Frame of a prosthetic hand, 50 a year. Datum: wrist axis at the forearm's end; x to the fingertips, y to the index side, z to the back.

- Wrist plug: face at x 10, 8.96 mm nose with leads, M3 at y ±9.5, z ±5.
- Finger blocks: 16.5 wide, feet 9.5 below spindles at (59.5, 27.8, 5), (61.5, 3, 6), (58.5, −17, 6), (56.5, −36, 3.5). Behind each spindle: M3 thread at 10, 3 mm dowel at 16, tail end at 19.
- Thumb: 6 mm journal along x at y 33, z −14.5; bronze faces at x 31 and 37, pressed by 650 N. Beyond x 37 its springs and nut, 12.5 across, reach x 43.8, and its screw's head x 46.4. Its 3 mm stop pin, radius 6, ends at x 32.8 and swings from 20° (toward +y) to 75° (toward −y) off z.
- Board: top, with its plugs, at z −11.5, M2 at (17.6, 0), (46, −27), (40, 7.5).
- Camera carrier: z 9, M2 at (13, ±14.5); its leg stands on z −2.5 at (37.5, −7).
- Cover screws, M2.5: (26, −23.5), (24, 16.3), (52.5, 15.4). The back cover's edge crosses over the thumb's lug at z −5.

Loads: 320 N, 26 mm ahead of any spindle; 900 N along x.

A finger's 320 N tips its block about the tail: 320 N x 45 mm / 9 mm = 1.6 kN in one M3 screw. I mill the frame from 7075-T6 and hard-anodise it, since the thumb's bronze faces rub on it. The coat is 0.03 to 0.05 mm thick and narrows a hole by about as much, which would use up the 0.03 mm play of the dowels and the thumb's journal and the 0.04 mm of the wrist plug's nose, so their holes and the threads are plugged in the bath.

The base is a plate from z −9 to −2.5. Four lanes are cut into it, each to its foot's height and 0.1 mm wider than the block. The middle and ring fingers' lanes have two sides, which take the twist. Those of the index and little fingers run out over the frame's edge and have only the inner side: against an outward twist these two have just the dowel and the screw's grip, and if that slips, the block turns about 1° before the screw meets its 3.2 mm hole. Every finger screw has 3.5 mm of metal under its head. The little finger's lane is the deepest and would leave only 3 mm, so a 1 mm pad stands under it.

A 5.5 mm wall takes the plug, with a slot that lets its leads in sideways. A 6 mm lug hangs down for the thumb, and a curved slot 3.4 mm wide in its face ends the swing. A 14.5 x 30 mm window opens the way to the board's plugs. Bosses reach down to the board. Pocket corners have 2.1 mm or more for the cutters.

The model, in build123d:

```python
"""Chassis."""

import math
from build123d import *

PLUG_PILOT = 9
LEAD_SLOT = 4.2
PLUG_SCREWS = [(y, z) for y in (-9.5, 9.5) for z in (-5, 5)]
PLUG_SCREW_DEPTH = 7.5
SHELL_SCREWS = [(26, -23.5), (24, 16.3), (52.5, 15.4)]
CHASSIS_TOP, CHASSIS_UNDER, WALL_X, WALL_T, WALL_HALF, WALL_TOP = -2.5, -9, 10, 5.5, 17.5, 9
LUG_T, LUG_Y, LUG_TOP, LUG_UNDER, LUG_STEP = 6, (24.5, 39), -6, -20.5, (40.3, 26)
STACK_ROOM = (48, 27.5, -8)  # the underside is relieved for the swivel's springs and nut: to this x, from this y, up to this z
CORNER_R, POCKET_R = 3.1, 2.1  # inside corners, a little over the cutters' radii
CHASSIS = [(10, 17.5), (10, -17.5), (20, -25.5), (30, -30, CORNER_R), (39, -39), (45, -43), (54, -43), (54, -29, CORNER_R), (56, -25), (56, -9, CORNER_R), (59, -5), (59, 11), (57, 19, CORNER_R),
           (57, 34), (46, 34), (42, 31, CORNER_R), (37, 31, CORNER_R), (37, 39), (31, 39), (31, 21.5, CORNER_R), (14, 21.5)]
CHASSIS_WINDOW, LANE_BACK, LANE_PLAY, DIGIT_GRIP = (20.5, 35, -19, 11), 19.8, 0.1, 3.5
LANE_PAD, LANE_PAD_T = (33, 50.5, -40, -24), 1  # under the little finger's lane, the deepest: it seats that screw and carries the dowel
BOARD_T, HAND_BOARD_Z, BOARD_BOSS = 1.2, -12.7, 4.6
HAND_BOARD_SCREWS = [(17.6, 0), (46, -27), (40, 7.5)]
CARRIER_SCREWS = [(13, 14.5), (13, -14.5)]
CARRIER_SCREW_DEPTH = 6
SWIVEL_AT, SWING, SWING_RANGE = (29.5, 33, -14.5), 18, (-38, 57)
SWIVEL_D = 6
SWIVEL_FLANGE = (13, 1.5)
STOP_SLOT = 3.4
STOP_DEPTH = 2.2
DIGITS = {  # spindle: its place in the hand; bent: the knuckle's angle as drawn
    "Index": dict(spindle=(59.5, 27.8, 5), bent=22, tube="Index", collar="Collar", tip="Finger"),
    "Middle": dict(spindle=(61.5, 3, 6), bent=22, tube="Long", collar="Collar", tip="Finger"),
    "Ring": dict(spindle=(58.5, -17, 6), bent=22, tube="Long", collar="Collar", tip="Finger"),
    "Little": dict(spindle=(56.5, -36, 3.5), bent=22, tube="Little", collar="Small collar", tip="Finger"),
    "Thumb": dict(spindle=None, bent=17, tube="Thumb", collar="Small collar", tip="Thumb"),
}
FINGERS = list(DIGITS)[:4]
PIN_D = 3
RUN = 0.03
BLOCK_W = 16.5
BLOCK_FOOT = 9.5
BLOCK_SCREW_X = -10
BLOCK_DOWEL_X = -16


def sin(degrees):
    return math.sin(math.radians(degrees))


def cos(degrees):
    return math.cos(math.radians(degrees))


ALONG_X = Rot(0, 90, 0)
BASE, TOP = (Align.CENTER, Align.CENTER, Align.MIN), (Align.CENTER, Align.CENTER, Align.MAX)


def rounded_outline(corners):
    """A face through (x, y) or (x, y, corner radius)."""
    with BuildSketch() as outline:
        Polygon(*[c[:2] for c in corners], align=None)
        for x, y, *radius in corners:
            if radius:
                fillet(outline.vertices().sort_by_distance((x, y, 0))[0], radius[0])
    return outline.sketch


LUG_X = SWIVEL_AT[0] + SWIVEL_FLANGE[1]
STOP_R = BLOCK_SCREW_X - BLOCK_DOWEL_X


def lanes():
    """For each finger: the spindle's x and y, and the height of the floor that its block stands on."""
    return [(x, y, z - BLOCK_FOOT) for x, y, z in (DIGITS[name]["spindle"] for name in FINGERS)]


def stop_slot(width):
    """The slot that limits the thumb's swing, in (y, z). At full width its ends meet the dowel."""
    short = math.degrees((STOP_SLOT - PIN_D) / 2 / STOP_R)
    first, last = SWING + SWING_RANGE[0] + short, SWING + SWING_RANGE[1] - short
    with BuildSketch() as slot:
        SlotArc(Edge.make_three_point_arc(*[(SWIVEL_AT[1] - STOP_R * sin(a), SWIVEL_AT[2] + STOP_R * cos(a)) for a in (first, (first + last) / 2, last)]), width)
    return slot.sketch


def lane_pad():
    """Plan of the pad under the little finger's lane; it runs out at the chassis' edge."""
    plan, (x0, x1, y0, y1) = rounded_outline(CHASSIS), LANE_PAD
    with BuildSketch() as pad:
        with Locations((x0, y0)):
            RectangleRounded(x1 - x0, y1 - y0, POCKET_R, align=Align.MIN)
        add(plan, mode=Mode.INTERSECT)
    return pad.sketch


plan, pad, slot, (x0, x1, y0, y1) = rounded_outline(CHASSIS), lane_pad(), stop_slot(STOP_SLOT), CHASSIS_WINDOW
with BuildPart() as chassis:
    extrude(Pos(0, 0, CHASSIS_UNDER) * plan, CHASSIS_TOP - CHASSIS_UNDER, dir=(0, 0, 1))
    extrude(Pos(0, 0, CHASSIS_UNDER) * pad, LANE_PAD_T, dir=(0, 0, -1))
    with Locations((WALL_X, 0, CHASSIS_TOP)):  # wall that takes the wrist plug
        Box(WALL_T, 2 * WALL_HALF, WALL_TOP - CHASSIS_TOP, align=(Align.MIN, Align.CENTER, Align.MIN))
    with Locations((LUG_X, LUG_Y[0], LUG_UNDER)):  # lug of the thumb's swivel
        Box(LUG_T, LUG_Y[1] - LUG_Y[0], CHASSIS_UNDER - LUG_UNDER, align=Align.MIN)
    with BuildSketch(Plane.XY.offset(LUG_TOP)):
        with Locations((LUG_STEP[0] - 15, LUG_STEP[1] + 15)):
            RectangleRounded(30, 30, POCKET_R)
    extrude(amount=10, mode=Mode.SUBTRACT)
    with BuildSketch(Plane.XY.offset(STACK_ROOM[2])):
        with Locations((LUG_X + LUG_T, STACK_ROOM[1])):
            RectangleRounded(STACK_ROOM[0] - LUG_X - LUG_T, 20, POCKET_R, align=Align.MIN)
    extrude(amount=-10, mode=Mode.SUBTRACT)
    with Locations(*[(x, y, CHASSIS_UNDER) for x, y in HAND_BOARD_SCREWS]):
        Cylinder(BOARD_BOSS / 2, CHASSIS_UNDER - HAND_BOARD_Z - BOARD_T, align=TOP)
    for x, y, floor in lanes():
        with BuildSketch(Plane.XY.offset(floor)):
            with Locations((x - LANE_BACK + 20, y)):
                RectangleRounded(40, BLOCK_W + LANE_PLAY, POCKET_R)
        extrude(amount=10, mode=Mode.SUBTRACT)
        with Locations((x + BLOCK_SCREW_X, y, floor - DIGIT_GRIP)):
            Hole(3.2 / 2)
            Cylinder(6.2 / 2, 10, align=TOP, mode=Mode.SUBTRACT)
        with Locations((x + BLOCK_DOWEL_X, y, 0)):
            Hole((PIN_D + RUN) / 2)
    with BuildSketch():  # window for the board's plugs
        with Locations(((x0 + x1) / 2, (y0 + y1) / 2)):
            RectangleRounded(x1 - x0, y1 - y0, POCKET_R)
    extrude(amount=15, both=True, mode=Mode.SUBTRACT)
    with Locations(*SHELL_SCREWS):
        Hole(2.9 / 2)
    with Locations(*HAND_BOARD_SCREWS):
        Hole(2 / 2)  # M2
    with Locations(*[(x, y, WALL_TOP) for x, y in CARRIER_SCREWS]):
        Cylinder(2 / 2, CARRIER_SCREW_DEPTH, align=TOP, mode=Mode.SUBTRACT)  # M2
    with Locations(Pos(WALL_X, 0, 0) * ALONG_X):
        Cylinder(PLUG_PILOT / 2, WALL_T, align=BASE, mode=Mode.SUBTRACT)
    with Locations((WALL_X + WALL_T / 2, 0, 0)):
        Box(WALL_T + 1, LEAD_SLOT, WALL_TOP, align=BASE, mode=Mode.SUBTRACT)
    with Locations(*[Pos(WALL_X, y, z) * ALONG_X for y, z in PLUG_SCREWS]):
        Cylinder(3 / 2, PLUG_SCREW_DEPTH, align=BASE, mode=Mode.SUBTRACT)  # M3
    with Locations(Pos(LUG_X, *SWIVEL_AT[1:]) * ALONG_X):
        Cylinder((SWIVEL_D + RUN) / 2, LUG_T, align=BASE, mode=Mode.SUBTRACT)
    extrude(Plane.YZ.offset(LUG_X) * slot, STOP_DEPTH, dir=(1, 0, 0), mode=Mode.SUBTRACT)

result = chassis.part
```
